- Carries a front corner of the filter deck in a sweeper's tail; a pair is used, 260 mm to each side of the centre line.
- Datum: the middle of the underside of a 25 mm square roof bar that runs across the machine.
- The deck is a 3 mm steel sheet. Its top lies 293 mm straight below the datum and rises toward the tail by 10°.
- Sideways there is room from 35 mm inward, where the filter hood begins, to 57 mm outward, where a bracket hangs from the same bar.
- The deck with filter, hood and fan weighs about 15 kg on four such supports. Allow 110 N down for shocks and 100 N sideways at the foot.
- Damp and dusty; 200 a year.

The sideways push decides this part, not the weight. At the roof bar, 100 N × 293 mm gives 29 N·m. A 25 × 25 × 2 mm square tube in S235, its corners rounded to 3 mm outside, has a section modulus of 1,228 mm³, so the stress is 24 MPa. The tube is equally stiff both ways, matches the bar's width and stays inside the room at both sides.

The top is sawn square and butts against the flat underside of the bar. The foot is sawn at 10°, so it lies flat on the sloping deck and the weld has no gap to fill. Along its axis the tube is 293 mm long.

Both ends are welded. There are no holes, brackets or bends: two saw cuts make the part, and the same piece fits left and right.

The part in build123d (millimetres):

```python
"""Front deck hanger. The origin is the middle of its foot, on the deck's top, 293 straight below the brief's datum; x points to the tail, z up."""

from math import acos, cos, radians, sin, tan
from build123d import *

HOOP = 25
HOOP_TOP = 1015
ROOF_BAR_X = (1450, 1696)
HOPPER_X = (1412, 1850)
HOPPER_TOP = 680
LID_SLOPE = 10


def polar(r, angle, centre=(0, 0)):
    return (centre[0] + r * cos(radians(angle)), centre[1] + r * sin(radians(angle)))


def path(points, closed=False):
    """Straights through (x, y) or (x, y, corner radius)."""
    spots, runs = [Vector(p[0], p[1]) for p in points], []
    for k, p in enumerate(spots):
        r = points[k][2] if len(points[k]) > 2 else 0
        if r:
            a, b = (spots[k - 1] - p).normalized(), (spots[(k + 1) % len(spots)] - p).normalized()
            half = acos(a.dot(b)) / 2
            runs.append([p + a * (r / tan(half)), p + (a + b).normalized() * (r / sin(half) - r), p + b * (r / tan(half))])
        else:
            runs.append([p])
    edges = []
    for k, run in enumerate(runs):
        if len(run) == 3:
            edges.append(Edge.make_three_point_arc(*run))
        ahead = runs[(k + 1) % len(runs)][0]
        if (closed or k < len(runs) - 1) and (ahead - run[-1]).length > 1e-6:
            edges.append(Edge.make_line(run[-1], ahead))
    return Wire(edges)


def side(y=0):
    """The side view at y: sketch x, y are the product's x, z, and it extrudes toward -y."""
    return Plane.XZ.offset(-y)


def oblong(x, y, w, h, r):
    return [(x + i * w / 2, y + j * h / 2, r) for i, j in ((-1, -1), (1, -1), (1, 1), (-1, 1))]


def box_tube(axis, a, b, wall, start, end):
    """Stock box tube about an axis; a and b lie along the other two, in the order x, y, z."""
    plane = {"x": Plane.YZ.offset(start), "y": side(end), "z": Plane.XY.offset(start)}[axis]
    outer, inner = (path(oblong(0, 0, a - 2 * w, b - 2 * w, 1.5 * wall - w), closed=True) for w in (0, wall))
    extrude(plane * Face(outer, [inner]), end - start)


def at(xz, y):
    return (xz[0], y, xz[1])


def deck_z(x):
    return HOPPER_TOP + (x - HOPPER_X[0]) * tan(radians(LID_SLOPE)) + 10 / cos(radians(LID_SLOPE))


x = ROOF_BAR_X[0]

with BuildPart() as p:
    box_tube("z", HOOP, HOOP, 2, -10, HOOP_TOP - HOOP - deck_z(x))
    split(bisect_by=Plane((0, 0, 0), z_dir=at(polar(1, 90 + LID_SLOPE), 0)), keep=Keep.TOP)

result = p.part
```
